The nose closes the wheel end of a 12 mm gearhead and carries the wheel's bearing. Let z = 0 be the barrel's end face, with z toward the wheel.

The nylon barrel's mouth is 9.46 across for 0.1 mm, then 9.2 down to a ledge at z −0.95. The ledge is 0.2 thick with an 8.4 bore, and the ring's teeth begin below it. Inside turns a carrier disc, 7.2 across, with its outer face at z −0.58 and a 3.9 mm hub up to z −0.08. The nose must stop it at z −0.5.

The bearing is a sintered bush, 3 x 5 x 5, fitted from outside after the gearhead is closed. The wheel's hub, 7 mm across, starts at z 5.6 and mustn't rub on the nose.

A landing puts 55 N across the shaft at z 10.75. Grease must stay in. The gearhead is never reopened. 20,000 a year.

The barrel is nylon and stays shut for good, so I weld a PA6 nose into it by ultrasound. A 9.4 mm shoulder overlaps the 9.2 wall by 0.2, down to z −0.7. Below it a skirt of 8.34 pilots in the ledge, which keeps the melt off the teeth. A 10 mm flange stops on the barrel's face.

The bush presses into a 4.92 seat from z 0.1 to 5.1, against a shoulder with a 4.2 hole that clears the carrier's hub. The boss ends at z 5.1, half a millimetre short of the wheel.

The boss is 6.6 across at its end and 6.76 at the root, with 1 degree of draft. A landing bends the root by 55 × 10.35 = 570 N mm, about 26 MPa, and a 0.5 mm fillet eases it. Inside, a 7.5 mm room lets the disc turn, and its floor at z −0.5 stops it.

The part in build123d (millimetres):

```python
"""Gearhead nose. The barrel's end face, z = 0 in the brief, lies at z = 8 here; z runs toward the wheel in both."""

from math import radians, tan
from build123d import *

INPUT_W = 1.1
OUTPUT_W = 2
BORE_LEAD = 0.1
CARRIER_T = 0.8
END_FLOAT = 0.4  # of the whole stack: more than its seven moulded lengths can take, at 0.05 each
FLOAT = END_FLOAT / 5
WASHER_T = 0.2
BARREL_L = 8
ADAPTER_PLAY = 0.06
WELD_MOUTH = 0.1
WELD_DEPTH = 0.6
FLASH_TRAP = 0.25
LEAD_IN, DRAFT = 0.3, 1
WASHER_Z = 2.2
WASHER_FACE_Z = WASHER_Z + WASHER_T
INPUT_Z = WASHER_FACE_Z + FLOAT
SUN_CARRIER_Z = INPUT_Z + INPUT_W + FLOAT
OUTPUT_Z = SUN_CARRIER_Z + CARRIER_T + FLOAT
OUTPUT_CARRIER_Z = OUTPUT_Z + OUTPUT_W + FLOAT
NOSE_FLOOR_Z = OUTPUT_CARRIER_Z + CARRIER_T + FLOAT
NOSE_D, NOSE_FACE_Z, NOSE_BOSS_D, NOSE_END_Z = 10, 8.4, 6.6, 13.1  # its flange stops on the barrel's face
NOSE_EDGE, NOSE_BLEND = 0.25, 0.5
NOSE_WELD_D, NOSE_WELD_Z = 9.4, BARREL_L - WELD_MOUTH - WELD_DEPTH
LEDGE_D, LEDGE_T, NOSE_ROOM_D = 8.4, 0.2, 7.5  # the barrel's ledge shuts the teeth off from the weld, and pilots the nose's skirt
LEDGE_Z = NOSE_WELD_Z - FLASH_TRAP
RING_END_Z = LEDGE_Z - LEDGE_T
BUSH_D = 5
BUSH_L = 5
BUSH_PRESS = 0.08
BUSH_Z, BUSH_STOP_D = NOSE_END_Z - BUSH_L, 4.2  # the bush is shut in between this shoulder and the wheel's hub


def slope(angle):
    return tan(radians(angle))


def circles(part, radius, z):
    """The round edges of about that radius at height z."""
    return [e for e in part.edges().filter_by(GeomType.CIRCLE) if abs(e.radius - radius) < 0.06 and abs(e.arc_center.Z - z) < 0.01]


rim, boss, seat, stop = NOSE_D / 2, NOSE_BOSS_D / 2, (BUSH_D - BUSH_PRESS) / 2, BUSH_STOP_D / 2
weld, skirt, room = NOSE_WELD_D / 2, (LEDGE_D - ADAPTER_PLAY) / 2, NOSE_ROOM_D / 2
root = boss + (NOSE_END_Z - NOSE_FACE_Z) * slope(DRAFT)
with BuildPart() as nose:
    with BuildSketch(Plane.XZ):
        Polygon((room, RING_END_Z), (skirt, RING_END_Z), (skirt, NOSE_WELD_Z), (weld, NOSE_WELD_Z), (weld, BARREL_L), (rim, BARREL_L), (rim, NOSE_FACE_Z),
                (root, NOSE_FACE_Z), (boss, NOSE_END_Z), (seat, NOSE_END_Z), (seat, BUSH_Z), (stop, BUSH_Z), (stop, NOSE_FLOOR_Z), (room, NOSE_FLOOR_Z), align=None)
    revolve(axis=Axis.Z)
    fillet(circles(nose, root, NOSE_FACE_Z), NOSE_BLEND)
    fillet(circles(nose, rim, NOSE_FACE_Z), NOSE_EDGE)
    chamfer(circles(nose, seat, NOSE_END_Z), LEAD_IN)
    chamfer(circles(nose, skirt, RING_END_Z) + circles(nose, stop, NOSE_FLOOR_Z), BORE_LEAD)

result = nose.part
```
